On a small indoor robot a wheel's fixed axle is clamped in a metal seat on a wooden deck. This part covers the clamp, presses the seat down and carries one side of a computer. Measured from the seat's middle, on the deck's top face: the seat is 46 mm across and 88 fore and aft, with 4 mm corners, and stands 10.5 high; its clamp plate, 46 x 42, tops out at 17.5; the 16 mm axle crosses at 5.5, and its leads run on inboard. M5 bolts pass through seat and deck 13 mm to each side and 37 ahead and behind, and 3 mm wood screws for the computer's feet land 7 inboard, 53 ahead and 13 inboard, 58.4 behind. There is room for 35 mm inboard, 29.5 outboard, 67 ahead, 75 behind and 36 up; the computer brings up to 200 N and a stop button on top another 100 N, and ten are needed a year.

The part must press on the seat, clear the clamp and hold wood screws, so I rout it from pine, 56 x 136 x 22 mm. All pockets open downwards and are cut in one setup.

The seat's pocket is 9.9 mm deep for a seat that stands 10.5. The block therefore hangs 0.6 mm clear of the deck, and its four bolts squeeze the seat instead of the wood around it. A second pocket, 17.4 deep, clears the clamp plate by 0.5 and leaves 4.6 mm of wood above it. A channel 18 wide runs right across for axle and leads, with 1 mm to spare round the axle.

The pockets' corners have the cutter's 3.5 mm radius, which the seat's 4 mm corners clear. Beyond the pocket the ends stay solid for 21.8 mm in front and 25.8 behind, where the foot screws bite.

CAD program (build123d, mm):

```python
"""Left axle block. From the seat's middle x runs inboard and y to the rear; z = 0 is the block's underside, 0.6 above the deck's top face."""

from build123d import *

SIDES = (-1, 1)
CUTTER_R = 3.5  # inside corners of routed wood
PILOT = 2.1  # for 3 mm screws in wood
CLEAR_M5 = 5.5
FIT = 0.2  # a side, round what sits in a routed or printed pocket
DECK_Z, DECK_T = 62, 15
DECK_TOP = DECK_Z + DECK_T
NECK_HALF = 108
BLOCK_W, BLOCK_T, BLOCK_FRONT, BLOCK_REAR = 56, 22, -66, 70
BLOCK_DRAW = 0.6  # under the blocks, so that their bolts squeeze the seats
BLOCK_X, BLOCK_Z = NECK_HALF - BLOCK_W / 2, DECK_TOP + BLOCK_DRAW
BLOCK_TOP = BLOCK_Z + BLOCK_T
BLOCK_BOLTS = [(x, y) for y in (-37, 37) for x in (-13, 13)]
SEAT_W = 46
SEAT_L = 88
SEAT_H = 16.5
SEAT_SUNK = 6
CLAMP_L, CLAMP_T = 42, 6
CHANNEL_W, CHANNEL_ROOM = 18, 1  # round the axle and its leads
TYRE_D = 165
AXLE_Z = TYRE_D / 2
STUB_D = 16
FLAT_HEIGHT = 6
PC_Y = -5.5
PC_HOLES = 47.5
FOOT_REACH = 25.5
EAR_T = 4
REAR_FOOT_ANGLE = 40
GUARD_SCREWS = [(94, -54, BLOCK_TOP), (97, 94, DECK_TOP)]
ON_END = (Align.CENTER, Align.CENTER, Align.MIN)
CUT = Mode.SUBTRACT


def around(middle, size):
    return middle - size / 2, middle + size / 2


def block(x, y, z, mode=Mode.ADD):
    with Locations((min(x), min(y), min(z))):
        Box(abs(x[1] - x[0]), abs(y[1] - y[0]), abs(z[1] - z[0]), align=Align.MIN, mode=mode)


def pad(w, h, r, z, at=(0, 0), mode=Mode.ADD):
    with BuildSketch(Plane.XY.offset(z[0])) as outline:
        with Locations(at):
            RectangleRounded(w, h, r)
    extrude(outline.sketch, z[1] - z[0], mode=mode)


def rounds(points, d, z, mode=Mode.ADD):
    with Locations(*[(x, y, z[0]) for x, y in points]):
        Cylinder(d / 2, z[1] - z[0], align=ON_END, mode=mode)


def shifted(points, by):
    return [(x + by[0], y + by[1]) for x, y in points]


FEET = [Pos(s * PC_HOLES, PC_Y + e * PC_HOLES, BLOCK_TOP) * Rot(0, 0, 90 - s * (90 - REAR_FOOT_ANGLE * (e > 0))) for s in SIDES for e in SIDES]
FOOT_SCREWS = [foot * Pos(FOOT_REACH, 0, EAR_T) for foot in FEET]


def plan(places):
    return [(round(p.position.X, 3), round(p.position.Y, 3)) for p in places]


BLOCK_HOLES = {
    -1: {PILOT: shifted(plan(FOOT_SCREWS[:2]), (BLOCK_X, 0)), CLEAR_M5: BLOCK_BOLTS},
    1: {PILOT: shifted(plan(FOOT_SCREWS[2:]) + [GUARD_SCREWS[0][:2]], (-BLOCK_X, 0)), CLEAR_M5: BLOCK_BOLTS},
}


def block_outline():
    with BuildSketch() as outline:
        with Locations((0, (BLOCK_FRONT + BLOCK_REAR) / 2)):
            Rectangle(BLOCK_W, BLOCK_REAR - BLOCK_FRONT)
    return outline.sketch


BLOCK_POCKETS = [(SEAT_W + 2 * FIT, SEAT_L + 2 * FIT, SEAT_H - SEAT_SUNK - BLOCK_DRAW), (SEAT_W + 2 * FIT, CLAMP_L + 2, AXLE_Z + FLAT_HEIGHT + CLAMP_T + 0.5 - BLOCK_Z)]
BLOCK_CHANNEL = AXLE_Z + STUB_D / 2 + CHANNEL_ROOM - BLOCK_Z
side = -1

with BuildPart() as wood:
    extrude(block_outline(), BLOCK_T)
    for w, length, depth in BLOCK_POCKETS:
        pad(w, length, CUTTER_R, (0, depth), mode=CUT)
    block(around(0, BLOCK_W), around(0, CHANNEL_W), (0, BLOCK_CHANNEL), CUT)
    for d, points in BLOCK_HOLES[side].items():
        rounds(points, d, (0, BLOCK_T), CUT)

result = wood.part
```
